- Middle bone of a robotic finger, 800 a year. All positions are from its lower hinge, in mm.
- Lower neighbour: a fork with a slot 8.5 wide, reaching 6.7 above the hinge. Two 2 mm pins enter from the sides, their inner ends 4.5 apart. This segment folds 84° on them.
- Upper neighbour: the fingertip, hinged 28 above on a 2 mm pin, 16 long, that is pressed into this segment, with a tongue 8 wide and 6.3 in radius. It folds up to 60° toward the palm.
- One link, 2 thick, pulls this segment round by a 2 mm pin at 4.4 palmward and 1 up, with up to about 100 N.
- A second link, 2 thick and 3 wide, starts 7 behind the lower hinge on a 2 mm pin across the lower fork, crosses the hinge axis between the two pins, and ends at the fingertip, 5 palmward and 29 up.
- Neither joint may bend backward. Indoor use, no lubrication.

Two links work inside this piece, so it is mostly hollow. I print it in nylon powder and ream the pin holes in line.

The lower tongue is 8 mm wide, with 0.25 mm on each side in the fork. A 2.5 mm slot splits it for the links and leaves two 2.75 mm cheeks. Each short pin bears in its cheek over 1.45 mm, up to its end chamfer: 50 N / (2 × 1.45) = 17 MPa at stall. To keep all of that length, the hinge holes have no lead-in. A lobe of 2.4 mm radius carries the link's pin.

Above the tongue a shoulder at 7 mm clears the fork's flat by 0.3 mm. The flat ends 3.5 mm behind the hinge, so the shoulder meets it only at asin(0.3 / 3.5) = 5° backward. Until then the first link, pulled taut, keeps the joint from bending back. The body is 16 mm wide, with a channel 13.4 × 8 mm for the second link. Its upper fork has an 8.5 mm slot and is relieved toward the palm, so that the fingertip can fold.

The model, in CadQuery:

```python
"""Middle segment."""

import cadquery as cq

TIGHT, FREE = 1.98, 2.02  # a pin's seat and its bearing in nylon, before they are reamed 0.01 larger
GAP = 0.25  # beside a tongue or link
SEAT_PLAY = 0.3  # between shoulders
SMALL_LEAD_IN = 0.3
FINGER_WIDTH = 16.5
MIDDLE_LENGTH = 28
MIDDLE_WIDTH = 16
MIDDLE_SECTIONS = ((8.8, 8.8), (8.3, 8.2))
SHOULDER = 7
STOP_FLAT = 3.5
PALM_RELIEF = (7.5, 20)  # how far below a joint the slope toward the palm starts and ends
TONGUE, FORK_DEPTH, FORK_LEAD_IN = 8, 10.5, 1
TONGUE_NECK = (-7, 6.5)
MIDDLE_TONGUE = 5.6
LOBE = 2.4
CHANNEL_DEPTH, CHANNEL_FLOOR = 13.4, 2.5
LINK_THICKNESS = 2
MIDDLE_EYE = (4.4, 1)
LINK_SLOT = LINK_THICKNESS + 2 * GAP


def tapered_tube(bottom, top, sections):
    """A round limb that tapers between two heights."""
    return (
        cq.Workplane("XY", origin=(0, 0, bottom))
        .circle(sections[0][0])
        .workplane(offset=top - bottom)
        .ellipse(*sections[1])
        .loft()
    )


def fork_profile(bottom, length, width):
    """Side view of a segment: a flat toward the back stops the next one, and it is relieved toward the palm."""
    radius, far = SHOULDER - SEAT_PLAY, FINGER_WIDTH
    return (
        cq.Workplane("YZ")
        .moveTo(0, length + radius)
        .lineTo(-STOP_FLAT, length + radius)
        .tangentArcPoint((-STOP_FLAT - radius, length), relative=False)
        .lineTo(-far, bottom)
        .lineTo(far, bottom)
        .lineTo(far, length - PALM_RELIEF[1])
        .lineTo(radius, length - PALM_RELIEF[0])
        .lineTo(radius, length)
        .tangentArcPoint((0, length + radius), relative=False)
        .close()
        .extrude(width / 2, both=True)
    )


def fork_slot(length):
    half, mouth = TONGUE / 2 + GAP, SHOULDER + 0.5
    return (
        cq.Workplane("XZ", origin=(0, 0, length))
        .slot2D(2 * FORK_DEPTH, 2 * half, 90)
        .extrude(FINGER_WIDTH, both=True)
        .polyline([
            (half, mouth - 2 * FORK_LEAD_IN),
            (half + FORK_LEAD_IN, mouth),
            (-half - FORK_LEAD_IN, mouth),
            (-half, mouth - 2 * FORK_LEAD_IN),
        ])
        .close()
        .extrude(FINGER_WIDTH, both=True)
    )


def channel(bottom, top):
    """The hollow in which a link works."""
    return (
        cq.Workplane("XY", origin=(0, 0, bottom))
        .slot2D(CHANNEL_DEPTH, TONGUE, 90)
        .extrude(top - bottom)
    )


def tongue(radius, eye):
    """A slotted tongue with a lobe for the link's pin."""
    return (
        cq.Workplane("YZ")
        .circle(radius)
        .extrude(TONGUE / 2, both=True)
        .polyline([(-radius, 0), (radius, 0), (TONGUE_NECK[1], SHOULDER), (TONGUE_NECK[0], SHOULDER)])
        .close()
        .extrude(TONGUE / 2, both=True)
        .moveTo(*eye)
        .circle(LOBE)
        .extrude(TONGUE / 2, both=True)
        .cut(cq.Workplane("XY").box(LINK_SLOT, 3 * SHOULDER, 2 * SHOULDER))
        .cut(cq.Workplane("YZ").moveTo(*eye).circle(TIGHT / 2).extrude(TONGUE, both=True))
        .faces("<X or >X")
        .edges(cq.selectors.RadiusNthSelector(0))
        .chamfer(SMALL_LEAD_IN)
        # the short pins lead in by their own chamfers, and bear right to the tongue's faces
        .cut(cq.Workplane("YZ").circle(FREE / 2).extrude(TONGUE, both=True))
    )


link_slot = cq.Workplane("XY").box(
    LINK_SLOT, CHANNEL_DEPTH + 0.4, SHOULDER + 2 * CHANNEL_FLOOR, centered=(True, True, False)
)
pin_hole = (
    cq.Workplane("YZ", origin=(0, 0, MIDDLE_LENGTH))
    .circle(TIGHT / 2)
    .extrude(FINGER_WIDTH, both=True)
)

result = (
    tapered_tube(SHOULDER, MIDDLE_LENGTH + SHOULDER, MIDDLE_SECTIONS)
    .intersect(fork_profile(0, MIDDLE_LENGTH, MIDDLE_WIDTH))
    .union(tongue(MIDDLE_TONGUE, MIDDLE_EYE))
    .cut(fork_slot(MIDDLE_LENGTH))
    .cut(channel(SHOULDER + CHANNEL_FLOOR, MIDDLE_LENGTH))
    .cut(link_slot)
    .cut(pin_hole)
)
```
